- Floor of a toy's hand-held remote: circuit board above, on 3 mm spacers round its screws, battery holder below. The remote must stay within 100 × 50 mm.
- Datum: centre of the plate, x lengthwise.
- Board screws at (−16, −11), (22, −11) and (2, 11). Holder screws at (±8.7, 0). All have 2.3 mm thread and bite in this part.
- The holder covers 60 × 35 mm, centred. Its leads come up past its end, with a plug of 5.2 × 3.1 mm, near (34, 13).
- End walls, 3 mm thick, stand at x ±40, with tabs 18 mm wide. A screw with a 5.2 mm flange enters each tab from below, at y 0; the tab stops 0.3 mm short of the underside.
- Side walls, 3 mm thick, stand at y ±19, with tabs 24 mm wide.
- A thumb presses with up to 30 N.
- 20,000 a year.

Walls and spacers stand on the top and the holder lies flat against the underside, so this is a flat plate: 3 mm plywood, laser-cut to 88 × 45 mm with 2 mm corner radii. That leaves about 2 mm of wood outside the wall slots and stays within the size limit.

The slots have 0.2 mm of play both ways, since nothing here needs a precise position. At the end walls the screw's 5.2 mm flange spans the 3.2 mm slot. Because the tab ends short of the underside, the flange clamps the plate and not the tab.

Five pilots of 1.8 mm take the board's and the holder's screws. They are drilled, so that the thread bites evenly.

The lead hole is 7 mm, as the plug measures about 6 mm corner to corner. At (34.5, 13.5) it starts 1 mm beyond the holder's end and misses the end wall's slot.

The thumb's 30 N passes through the plate into the holder right beneath it.

The model, in OpenSCAD:

```openscad
// Remote base.

$fn = 96;

PLY = 3;
TAB_PLAY = 0.2;
SLOT = PLY + TAB_PLAY;
PILOT_D = 1.8;
HOLDER_SCREWS = [-8.7, 8.7];
TRANSMITTER_HOLES = [[-16, -11], [22, -11], [2, 11]];
REMOTE_L = 88;
REMOTE_W = 45;
REMOTE_R = 2;
END_WALL_X = 40;
END_TAB_W = 18;
SIDE_WALL_Y = 19;
SIDE_TAB_W = 24;
WIRE_HOLE = [34.5, 13.5];  // passes the holder's plug
WIRE_HOLE_D = 7;

module remote_plate() {
    difference() {
        offset(r = REMOTE_R)
            square([REMOTE_L - 2 * REMOTE_R, REMOTE_W - 2 * REMOTE_R], center = true);
        for (x = [-END_WALL_X, END_WALL_X])
            translate([x, 0])
                square([SLOT, END_TAB_W + TAB_PLAY], center = true);
        for (y = [-SIDE_WALL_Y, SIDE_WALL_Y])
            translate([0, y])
                square([SIDE_TAB_W + TAB_PLAY, SLOT], center = true);
    }
}

linear_extrude(height = PLY)
    difference() {
        remote_plate();
        for (p = TRANSMITTER_HOLES)
            translate(p)
                circle(d = PILOT_D);
        for (x = HOLDER_SCREWS)
            translate([x, 0])
                circle(d = PILOT_D);
        translate(WIRE_HOLE)
            circle(d = WIRE_HOLE_D);
    }
```
